An M5 screw carries a belt roller between the two walls of a sheet-steel bracket and clamps the roller's bearings to one wall. This part passes the nut's force to the bearings through the other wall without squeezing the bracket. From the bearing's face, that wall lies between 8.75 and 10.9 mm out, and its painted hole is 7.74 mm across. The wall can move inward by 0.25 mm when the bracket is bolted down. The bearing's inner ring is 5 mm in the bore and 7.6 mm outside, and nothing may touch the outer ring. The lock nut is 8 mm across flats and clamps with about 2 kN. If the bracket flexes, half of the belt's 160 N can press sideways here. The actuator is made 500 times a year.

The nut must never reach the wall, so the sleeve has to slide through the hole and stand out beyond it. At 11.5 mm long it is about 0.6 mm proud, and any inward movement of the wall adds to that.

Its outside is 7.5 mm. That stays on the 7.6 mm inner ring and leaves 0.24 mm of play in the hole, enough to slide freely yet still support the axle if the bracket flexes. The bore is 5.1 mm for the M5 screw.

The tube is thin, so I check its end faces, where the edge breaks leave 14 mm². There 2000 / 14 gives about 140 MPa. 6061-T6 yields at about 240 MPa, so turned aluminium bar is strong enough and quick to cut. Lead-ins of 0.3 mm at both ends of the bore help the screw through.

CAD program (CadQuery, mm):

```python
"""Idler sleeve."""

import cadquery as cq

IDLER_SPACER_D = 7.5  # bears on the bearing's inner ring only
IDLER_SLEEVE_L = 11.5  # slides through the hole in the wall and stands proud of it, so the nut can't squeeze the bracket
SPACER_BORE = 5.1
EDGE, LEAD_IN = 0.2, 0.3
outside = IDLER_SPACER_D
length = IDLER_SLEEVE_L

result = (
    cq.Workplane("XY")
    .circle(outside / 2)
    .extrude(length)
    .edges("%CIRCLE")
    .chamfer(EDGE)
    .faces(">Z")
    .workplane()
    .hole(SPACER_BORE)
    .edges("%CIRCLE")
    .edges(cq.selectors.RadiusNthSelector(0))
    .chamfer(LEAD_IN)
)
```
